- Running surface of a driven wheel on an indoor robot that often turns on the spot.
- Datum: wheel's middle plane on the axis; outboard is positive, in mm.
- Axle height on the floor: 82.5.
- Aluminium hub: 130 across at −21, narrowing evenly to 128.5 at +22. Its middle stands out to +23.
- Room: the wheel stands up through an opening in the base's floor, from −34 to +26 beside the tyre and 176 long, into a hood whose outer wall is also at +26. Below the floor, a fixed guard at +32.5 outboard, a carriage at −36 inboard.
- Load: 120 N, at worst 320 N; torque up to 18 N·m.
- Speed 1 m/s on smooth floors, often damp, with 5 mm door sills.
- No care between services: a flat tyre would strand the robot on its night round.
- 2,000 a year.

A tyre that must never go flat is solid. I use natural rubber for its grip and press it straight onto the hub, where it vulcanises and bonds. For that the hub's rim goes into the mould unpainted, blasted and coated with bonding agent. A separate ring would have to be stretched on and could creep round.

Axle height sets the outside at 165 mm. Over the hub this leaves 17.5 to 18.3 mm of rubber, enough to soften a sill. The tyre is 46 mm wide and stands a little past both ends of the hub's rim. Outboard it clears the floor's edge and the hood by 3 mm.

R11 at both edges leaves a flat tread of 24 mm. A full-width tread would scrub more as the robot turns on the spot.

The bond is hardly loaded: 18 N·m at 65 mm radius is 277 N over about 17,500 mm², or 0.016 MPa.

The part in FreeCAD (millimetres):

```python
"""Tyre."""

import math

import FreeCAD as App
import Part
from FreeCAD import Vector


def tan(degrees):
    return math.tan(math.radians(degrees))


WHEEL_D = 165
WHEEL_W = 46
RIM_D = 130
RIM_IN = -21
RIM_OUT = 22
HUB_DRAFT = 1

RIM_TOP_R = RIM_D / 2 - (RIM_OUT - RIM_IN) * tan(HUB_DRAFT)


def make_tyre():
    side, wall = WHEEL_W / 2, RIM_D / 2 + 3
    tread, radius = WHEEL_D / 2, 11
    # centres of the rounded corners, and the way from there to the middle of the arc
    x, z = tread - radius, side - radius
    d = radius * math.sqrt(0.5)

    lower = Part.Arc(Vector(x, 0, -side), Vector(x + d, 0, -z - d), Vector(tread, 0, -z))
    upper = Part.Arc(Vector(tread, 0, z), Vector(x + d, 0, z + d), Vector(x, 0, side))
    section = Part.Wire([
        Part.makeLine(Vector(RIM_D / 2, 0, RIM_IN), Vector(wall, 0, -side)),
        Part.makeLine(Vector(wall, 0, -side), Vector(x, 0, -side)),
        lower.toShape(),
        Part.makeLine(Vector(tread, 0, -z), Vector(tread, 0, z)),
        upper.toShape(),
        Part.makeLine(Vector(x, 0, side), Vector(wall, 0, side)),
        Part.makeLine(Vector(wall, 0, side), Vector(RIM_TOP_R, 0, RIM_OUT)),
        Part.makeLine(Vector(RIM_TOP_R, 0, RIM_OUT), Vector(RIM_D / 2, 0, RIM_IN)),
    ])
    return Part.Face(section).revolve(Vector(0, 0, 0), Vector(0, 0, 1), 360)


result = make_tyre()
Part.show(result)
```
